Six posts stick out of a gearbox's output flange, and their free ends must be tied together. The same part carries the outside of the input shaft's rear roller row.

Measure from the face toward the gears, going back. The posts are 4.598 mm, on a 22 mm circle at 30°, 90° and so on. They reach 2.5 past that face and have M2.5 threads in their ends, 4.3 deep. Loose sleeves stand on the face round them. The shaft's journal is 9.498 mm with fourteen 2 x 3.5 mm rollers, play 0.002; they press with up to 1.0 kN. A 16.4 mm shaft collar runs at 4.1. The cover round it all is 29.6 mm in bore down to 4.3, then 27.1 to a floor at 6.8.

For assembly, two 2 mm pins must pass through at 0° and 180°, 12.6 mm from the axis. Service must be able to pull the part off its posts. Yearly need: 1,000.

The rollers run straight on this ring, so its bore must be hard, while its core should stay tough. 16MnCr5 does both: turned from bar, drilled and tapped soft, carburised, then ground on bore, faces and sockets.

The bore follows from the journal and two rollers: 9.498 + 4 + 0.002 = 13.5 mm. A thickness of 4 mm holds the 3.5 mm rollers and leaves the collar 0.1.

The sockets are 4.594 mm, a grip of 0.004 that only locates; M2.5 screws do the holding. At 2.5 deep they leave 1.5 mm under the heads, so a 5 mm screw goes 3.5 into the post. The heads end at 6.5, clear of the cover's floor.

At 29 mm outside, the ring clears the cover by 0.3 and has 1.2 mm of steel outside each socket. The two timing holes are tapped M2.5, so that long screws can jack the ring off.

The model, in build123d:

```python
"""Support ring. Origin: its rear face, under the screw heads; the face toward the gears, with the sockets, is at z = 4."""

from math import cos, dist, radians, sin
from build123d import *

BREAK, LEAD_IN = 0.2, 0.3
SLEEVE_PLAY = 0.002
OUTPUT_HOLES = 6
TIMING_R = 12.6
POSTS = 6
POST_PCD = 22
POST_ANGLE = 180 / OUTPUT_HOLES  # of the first post: 30 degrees
SLEEVE_BORE = 4.6
POST_D = SLEEVE_BORE - SLEEVE_PLAY
SUPPORT_D, SUPPORT_T, SOCKET_DEPTH = 29, 4, 2.5
SOCKET_D = POST_D - 0.004  # a light grip that only locates; the screws hold the ring
POST_THREAD = 2.5
POST_SCREW_HOLE_D = 2.7
JOURNAL_BORE = 13.5


def polar(pcd, angle, z=0):
    return (pcd / 2 * cos(radians(angle)), pcd / 2 * sin(radians(angle)), z)


def circle_of(pcd, count, start=0, z=0):
    return [polar(pcd, start + 360 / count * k, z) for k in range(count)]


def chamfered(corners):
    """The points (radius, z) of a turned outline, from its corners (diameter, z) or (diameter, z, chamfer)."""
    plain, points = [(c[0] / 2, c[1]) for c in corners], []
    for k, (r, z) in enumerate(plain):
        if len(corners[k]) == 2:
            points.append((r, z))
            continue
        for other in (plain[k - 1], plain[(k + 1) % len(plain)]):
            share = corners[k][2] / dist((r, z), other)
            points.append((r + (other[0] - r) * share, z + (other[1] - z) * share))
    return points


def half_section(corners):
    with BuildSketch(Plane.XZ) as sketch:
        with BuildLine():
            Polyline(*chamfered(corners), close=True)
        make_face()
    return sketch.sketch


def post_places(z=0):
    return circle_of(POST_PCD, POSTS, POST_ANGLE, z)


SUPPORT_SECTION = [(JOURNAL_BORE, 0, LEAD_IN), (SUPPORT_D, 0, BREAK), (SUPPORT_D, SUPPORT_T, BREAK), (JOURNAL_BORE, SUPPORT_T)]

with BuildPart() as ring:
    revolve(half_section(SUPPORT_SECTION), Axis.Z)
    with Locations(*post_places(SUPPORT_T)):
        CounterSinkHole(SOCKET_D / 2, SOCKET_D / 2 + LEAD_IN, SOCKET_DEPTH, 90)
        Hole(POST_SCREW_HOLE_D / 2)
    with PolarLocations(TIMING_R, 2):  # the timing holes are tapped, so that two long screws jack the ring off
        Hole(POST_THREAD / 2)

result = ring.part
```
